- Swivelling coupling between a toy loader's boom and its bucket.
- Datum: its pivot on the centreline, bucket rolled back. Millimetres; both sides alike.
- Boom tips: outer faces 36.9 out, with 4.25 mm studs to 40.2. Each face has a nose 0.9 high, 8.5 from the pivot, 31 degrees above level toward the rear. The arms can be pressed together for assembly. Their tops, 20.1 to 36.9 out, climb to the rear at 54 degrees, from 1 behind and 1.15 above; a hand that lifts the bucket should press on them, not on the linkage.
- Tilt link: eyes with 4.5 mm holes, 24.6 to 30.8 out, centred 1.5 ahead and 10.9 above. It turns the carrier 114 degrees and pushes with about 30 N at full dump, more before it.
- Bucket: plates 39.3 to 41.9 out, with 4 mm seats 10 ahead, 24 above, and 10.8 ahead, 4 below. A latch on each needs a catch about 7 ahead, 8 below.
- Must hold the empty bucket at several angles between the ends.
- 100,000 a year; sand and water.

The discs that carry the pivots also do the clicking. Each is 23.6 mm across and only 2.1 mm thick, thinning to 1.85 at the rear, so it gives a little as the boom's nose passes. Six slots at 23 degrees span 115 degrees, which matches the swing and puts a click at full dump. A shallow recess at the first slot lets the nose rest unbent when the bucket is rolled back. A ramp on each disc's rim presses the arms inward during assembly.

A channel beam with a 2 mm web and 3 mm flanges ties the discs together. Two lugs on it carry 4.25 mm studs for the link's eyes. Each lug also runs back as a horn, 0.13 to 0.21 mm clear of the boom's arm. A hand that lifts the bucket presses the horns on the arms and leaves the linkage unloaded.

Outside each disc are two 3.75 mm studs and a small square peg. The bucket hangs on the upper stud, swings back over the lower one and latches behind the peg.

It is one ABS moulding. The mould halves form beam, lugs and the discs' inner faces, and two slides form the rest of the discs with their holes, slots and studs.

The model, in CadQuery:

```python
"""Carrier."""

from math import cos, radians, sin, tan
import cadquery as cq


def polar(r, angle, at=(0, 0)):
    return at[0] + r * cos(radians(angle)), at[1] + r * sin(radians(angle))


def plus(a, b, k=1):
    return a[0] + k * b[0], a[1] + k * b[1]


WALL, DRAFT, PLAY = 2, 0.6, 0.25
BORE = 4
HUB_BORE = 4.5
STUD, AXLE_D = BORE - PLAY, HUB_BORE - PLAY
MARK = 0.3  # depth of an imitation pin's end
BOOM_AT = (0, 77)
CARRIER_AT = (-167.5, 15.3)
CARRIER_CRANK = polar(11, 98)
KNEE = (-104.2, 25.2)
FRONT_SLOPE = 54
BOOM_PULL = 113
TIP = plus(CARRIER_AT, BOOM_AT, -1)


def spine(s, depth):
    """The point at a depth under the top of the boom's arm, measured along BOOM_PULL; s runs along the top from the arm's bend, negative toward the tip."""
    return polar(-depth, BOOM_PULL, polar(s, FRONT_SLOPE, KNEE))


LINK_EYE_Y = (24.6, 30.8)
DISC_R, DISC_Y, CARRIER_LUG, CARRIER_STUD = 11.8, (37.05, 39.15), (21.6, LINK_EYE_Y[0] - PLAY), 28.2
SLOTS, SLOT_FIRST, SLOT_PITCH, SLOT_R, SLOT_SIZE = 6, 31, 23, 8.5, (3.2, 1.6)
NOSE_DUMP = 25
NOSE_PRESS = 0.35
DISC_FACE = DISC_Y[0] + 0.2
RECESS_AT = (4.5, 2.2)
CARRIER_WAY = 142  # it goes on from this side, square to the link, and ramps on studs and discs press the arms together
BEAM_X, BEAM_Z, BEAM_BACK, COUPLING = -12, (-5, 17), -6.5, [(-10, 24), (-10.8, -4)]  # beam, and the studs for the bucket
PEG = (-8.2, -6.1, -9.4, -7)  # the bucket's latch catches behind it
HORN = [spine(-103, -0.15), spine(-90, -PLAY)]  # underside of each lug's horn, just above the boom's arm
HOOK_Y = (39.3, 41.9)


def outline(*corners):
    """A sketch through the corners (x, z), rounded where a radius follows."""
    sketch = cq.Sketch().polygon([c[:2] for c in (*corners, corners[0])])
    for x, z, r in (c for c in corners if len(c) == 3):
        sketch = sketch.reset().vertices(cq.selectors.NearestToPointSelector((x, z, 0))).fillet(r)
    return sketch.reset()


def side(y):
    """The side-view workplane at y on the near side, facing outwards."""
    return cq.Workplane("XZ", origin=(0, -y, 0))


def pad(shape, y0, y1):
    """A side-view sketch extruded on the near side from y0 to y1."""
    return side(y0).placeSketch(shape).extrude(y1 - y0)


def pin(centre, d, y0, y1, lead=0):
    """A round pad, with a lead-in chamfer at y1."""
    body = side(y0).pushPoints([centre]).circle(d / 2).extrude(y1 - y0)
    return body.faces("<Y").edges().chamfer(lead) if lead else body


def drafted(y0, y1):
    """The room between y0 and y1, whose faces lean together by the draft on both sides of the parting line."""
    reach = min(40 * (y1 - y0), 90)
    lean = reach * tan(radians(DRAFT))
    return (
        cq.Workplane("XY", origin=(BEAM_X, 0, -20))
        .polyline([
            (0, -y0), (-reach, -y0 - lean), (-reach, -y1 + lean),
            (0, -y1), (reach, -y1 + lean), (reach, -y0 - lean),
        ])
        .close()
        .extrude(55)
    )


def wall(shape, y0, y1):
    """A pad with draft on its faces."""
    return pad(shape, y0 - 1, y1 + 1).intersect(drafted(y0, y1))


def disc_room():
    """All outside the inner face of a disc, where a ramp at the rim leads the arm's stud in, and a recess eases the nose"""
    way, (x, z) = CARRIER_WAY + 180, RECESS_AT
    slope = tan(radians(NOSE_DUMP))
    recess = (
        cq.Workplane("YZ", origin=(x, 0, 0))
        .polyline([
            (0, 0),
            (-DISC_FACE + slope * z, 0),
            (-DISC_FACE - slope * (DISC_R - z), DISC_R),
            (0, DISC_R),
        ])
        .close()
        .extrude(DISC_R)
    )
    room = drafted(DISC_Y[0], 60).cut(recess.cut(drafted(DISC_Y[0] + NOSE_PRESS, 60)))
    (rim_x, rim_z), (u, v) = polar(DISC_R, way), polar(0.7, way)
    ramp = (
        cq.Workplane(cq.Plane(origin=(rim_x, -DISC_FACE - 1.1, rim_z), normal=(u, 1, v)))
        .rect(100, 100)
        .extrude(50)
    )
    return room.cut(ramp)


def crank_core():
    """The steel that reaches through the beam, to form the front of the link's stud."""
    (x, z), r = CARRIER_CRANK, AXLE_D / 2 + 0.1
    window = outline((x, z - r), (BEAM_X - WALL, z - r - 0.3), (BEAM_X - WALL, z + r + 0.3), (x, z + r))
    return pad(window, CARRIER_LUG[1] - 0.3, CARRIER_STUD + 0.3)


def make_carrier():
    (top, low), (z0, z1), front = COUPLING, BEAM_Z, BEAM_X - WALL / 2
    thick = DISC_Y[1] - DISC_Y[0]
    cheek = outline(polar(DISC_R, 65), (-4, 15.5), polar(3, 20, top), polar(3, 180, top), (front, -8.5, 1.5), polar(DISC_R, 255))
    half = [(front, 0.1, 0.6), (BEAM_X, 0), (BEAM_BACK, 0.1), (BEAM_BACK, 3), (front + WALL, 3.1, 0.6)]
    beam = outline(*[(x, z0 + z, *r) for x, z, *r in half], *[(x, z1 - z, *r) for x, z, *r in half[::-1]])
    horn = [plus(p, TIP, -1) for p in HORN]
    lug = outline((BEAM_X, z0 + 1), (BEAM_BACK, z0 + 1.2), (-3, 2.5, 3), horn[0], (*horn[1], 0.6), (BEAM_X, z1 - 0.2))

    # Cheek with the slotted disc, and an imitation pin
    carrier = (
        pad(cheek, *DISC_Y)
        .union(pin((0, 0), 2 * DISC_R, *DISC_Y))
        .union(pin(top, 6, *DISC_Y))
        .cut(pin((0, 0), HUB_BORE, *DISC_Y))
        .cut(
            side(DISC_Y[0])
            .polarArray(SLOT_R, SLOT_FIRST, -SLOT_PITCH, SLOTS, fill=False)
            .rect(*SLOT_SIZE)
            .extrude(thick)
        )
        .intersect(disc_room())
        .cut(pin(CARRIER_CRANK, STUD, DISC_Y[1] - MARK, DISC_Y[1]))
    )

    # Channel beam, the lug with the link's stud, and the studs and peg for the bucket
    carrier = (
        carrier
        .union(pad(beam, 0, DISC_Y[0] + 1).cut(crank_core()))
        .union(wall(lug, *CARRIER_LUG))
        .union(pin(CARRIER_CRANK, AXLE_D, CARRIER_LUG[0] + 1, CARRIER_STUD, lead=0.2))
    )
    for at in (top, low):
        carrier = carrier.union(pin(at, STUD, DISC_Y[1], HOOK_Y[1] + PLAY, lead=0.3))
    x0, x1, peg_z0, peg_z1 = PEG
    peg = outline((x0, peg_z0), (x1, peg_z0), (x1, peg_z1), (x0, peg_z1))
    carrier = carrier.union(pad(peg, DISC_Y[1], HOOK_Y[1] + PLAY))
    return carrier.union(carrier.mirror("XZ"))


result = make_carrier()
```
